- The grip at the back of a 40 kg chiller, used to tip it onto its rollers and pull it along.
- It spans two upright steel ears, 1.5 mm thick, whose inner faces are 261 mm apart.
- Each ear has one 5.5 mm hole on the bar's axis, for an M5 x 12 screw from outside.
- The axis lies 44 mm behind the rear panel. A gloved hand must fit between.
- The ears end in a 10.5 mm radius round that axis; the bar should not stand out past them.
- Worst load: 350 N upward at mid-span.
- Handled daily, sometimes with wet hands.
- 1,500 a year.

A 20 mm round fills the hand, stays inside the ears' 10.5 mm radius and leaves 34 mm for fingers between bar and panel.

Solid 6061-T6 bar is the simplest stock that also takes a thread in its end; a tube would need plugs. It is sawn to 261 mm, then drilled and tapped M5 at both ends.

Strength is no issue. With 350 N at mid-span and the ends taken as hinged, the moment is 350 × 261/4 = 22.8 Nm. Over a section modulus of 785 mm³ that is 29 MPa, about a tenth of the alloy's yield strength. The tapped ends see almost no bending.

The threads run 15 mm deep with 3 mm of drill run-out beyond. The screw reaches 10.5 mm in, about twice its diameter, which suits aluminium.

The part in FreeCAD (millimetres):

```python
"""Handle bar."""

import FreeCAD as App
import Part
from FreeCAD import Vector

PLATE = 1.5
EAR_X = 132
BAR_D = 20
BAR_L = 2 * (EAR_X - PLATE)


def rod(d, z0, z1):
    """A round from z0 to z1 that is d across."""
    return Part.makeCylinder(d / 2, abs(z1 - z0), Vector(0, 0, z0), Vector(0, 0, z1 - z0))


d = BAR_D
length = BAR_L
thread = 5

bar = rod(d, 0, length)
bar = bar.cut(rod(thread, 0, 3 * thread))
bar = bar.cut(rod(thread, length, length - 3 * thread))
bar = bar.cut(rod({4: 3.3, 5: 4.2}[thread], 0, 3 * thread + 3))
bar = bar.cut(rod({4: 3.3, 5: 4.2}[thread], length, length - 3 * thread - 3))

result = bar.removeSplitter()
Part.show(result)
```
